Inside a vehicle's electrical cabinet, 596 mm wide, four power blocks with a total of 2.1 kg need a mounting just behind the door, raised off the floor and shaken by rough ground. From the cabinet's middle, blocks 60 to 80 mm deep are centred at -196, -21 and +168 mm, 58 mm behind the door frame, with M5 x 10 screws 104, 194 and 122 mm apart; a 30 mm deep bar is centred at -47 mm, 90 mm further back, with screws 392 mm apart, and all have 4 mm thick ears. The door frame's lower edge stands 18 mm above the floor, the blocks go in over it, and cables need the space from 175 mm behind the frame; ten are made a year.

The blocks slide in over the door frame's edge, so the mounting's top should lie just above that edge. A U of 3 mm DC01 with its legs down puts it 20 mm above the floor, 2 mm higher than the frame.

It also gives the screws somewhere to go. They pass through a 4 mm ear and 3 mm of sheet and end 3 mm below it, well off the floor. With 3 mm of thread each, they suit blocks this light.

The top is 520 x 160 mm. That holds the front row and the bar behind it, and it ends before the cable space. The two legs run along the full length and weld to the cabinet's floor, so the top can't drum.

Eight M5 holes are laser-cut in the flat and tapped. Two folds finish the piece, and it is painted with the cabinet.

The part in OpenSCAD (millimetres):

```openscad
/*
Power shelf, drawn upside down: its top lies on z = 0 and its legs point up.

The origin is on the cabinet's middle, 93 mm behind the door frame. Seen from the door, x runs to the right; the solid's y runs toward the door.
*/

$fn = 96;
eps = 0.01;

EAR = 14;
UNIT_M = 5;
SHELF = [520, 160, 20];
SHELF_T = 3;
SHELF_R = 4;
FUSE_PITCH = 36;
MINUS_PITCH = 54;
SHELF_UNITS = [  // middle, size; y runs back from the door
    [[-196, -35], [90, 60, 50]],              // branches
    [[-21, -35], [5 * FUSE_PITCH, 80, 30]],   // drives
    [[168, -35], [3 * FUSE_PITCH, 80, 30]],   // standing
    [[-47, 55], [7 * MINUS_PITCH, 30, 16]],   // minus
];

function ears(size, at) =
    [for (s = [-1, 1]) [at[0] + s * (size[0] + EAR) / 2, at[1]]];

SHELF_SCREWS = [for (unit = SHELF_UNITS) for (p = ears(unit[1], unit[0])) p];
SHELF_TAPS = [for (p = SHELF_SCREWS) [p[0], -p[1]]];  // it is folded upside down

module rounded_rectangle(width, height, r) {
    offset(r = r)
        square([width - 2 * r, height - 2 * r], center = true);
}

// A folded U, its back on y = 0 and its legs up.
module folded_section(width, leg, t, r) {
    intersection() {
        translate([0, leg])
            difference() {
                rounded_rectangle(width, 2 * leg, r + t);
                rounded_rectangle(width - 2 * t, 2 * (leg - t), r);
            }
        translate([-width / 2 - 1, -1])
            square([width + 2, leg + 1]);
    }
}

module shelf() {
    difference() {
        rotate([90, 0, 90])
            linear_extrude(height = SHELF[0], center = true)
                folded_section(SHELF[1], SHELF[2], SHELF_T, SHELF_R);
        for (p = SHELF_TAPS)
            translate([p[0], p[1], -eps])
                cylinder(h = SHELF_T + 2 * eps, r = UNIT_M / 2);
    }
}

shelf();
```
